Design the seal between one face of a 40 mm air piston and its cylinder. There is one at each end of the piston, and each holds pressure from its own side only.

- Cylinder bore: 40 H11, Ra 0.4, greased. A polyurethane band closes a slot in it, so the surface has two fine joints along its length.
- Seat on the piston: 30 mm across and 7.3 mm long.
- Low-pressure side: a fixed shoulder, 39 mm across.
- Pressure side: a plate, 38 mm across, fitted after the seal.
- Pressure: 1.5 to 8 bar.
- Speed: up to 2 m/s.
- Temperature: −10 to +60 °C.
- 10,000 a year.

Pressure comes from one side only, so a U-cup fits: the air itself spreads the lips, and friction stays low at 1.5 bar. Polyurethane stands up to the band's joints, which would wear a soft rubber lip sooner.

The outer lip is 40.8 mm across when free and the inner one 29.2 mm. Each is pressed in by 0.4 mm a side, which seals before pressure builds up and takes up the bore's tolerance.

The seal is 7 mm long in a 7.3 mm seat, so the plate doesn't squeeze it. Its solid heel, 2.8 mm thick, rests on the shoulder and keeps the seal from being pressed into the 0.5 mm gap beside it. The heel is 39.2 mm across, clear of the wall, so that only the lip rubs.

It is moulded with the parting line round the lips' tips, 1 mm ahead of the edges that seal, and the gate on the heel, so that neither marks a sealing edge. The lips are widest at those edges, which makes an undercut of 0.5 mm a side: the groove's core is drawn first, and the lips then bend into the empty groove as the seal is pushed out.

The part in CadQuery (millimetres):

```python
"""Piston seal. U-cup, z = 0 at its heel; both lips are drawn as free, a little into the bore and the seat."""

import cadquery as cq

BORE = 40  # H11, as extruded for cylinders
LEAD = 0.5  # chamfer at the lips' tips
PLAY = 0.15  # a side, between the heel and its seat
SEAL_BORE = 30
SEAL_L = 7
SEAL_HEEL = 2.8
SEAL_LIP = 1
SEAL_GRIP = 0.4

inner, outer = SEAL_BORE / 2 - SEAL_GRIP, BORE / 2 + SEAL_GRIP
middle = (inner + outer) / 2
seal = (
    cq.Workplane("XZ")
    .polyline([
        (SEAL_BORE / 2 + PLAY, 0),
        (BORE / 2 - SEAL_GRIP, 0),
        (outer, SEAL_L - 1),
        (outer - LEAD, SEAL_L),
        (outer - SEAL_LIP - PLAY, SEAL_L),
        (middle + LEAD, SEAL_HEEL),
        (middle - LEAD, SEAL_HEEL),
        (inner + SEAL_LIP + PLAY, SEAL_L),
        (inner + LEAD, SEAL_L),
        (inner, SEAL_L - 1),
    ])
    .close()
    .revolve(360, (0, 0, 0), (0, 1, 0))
)

result = seal
```
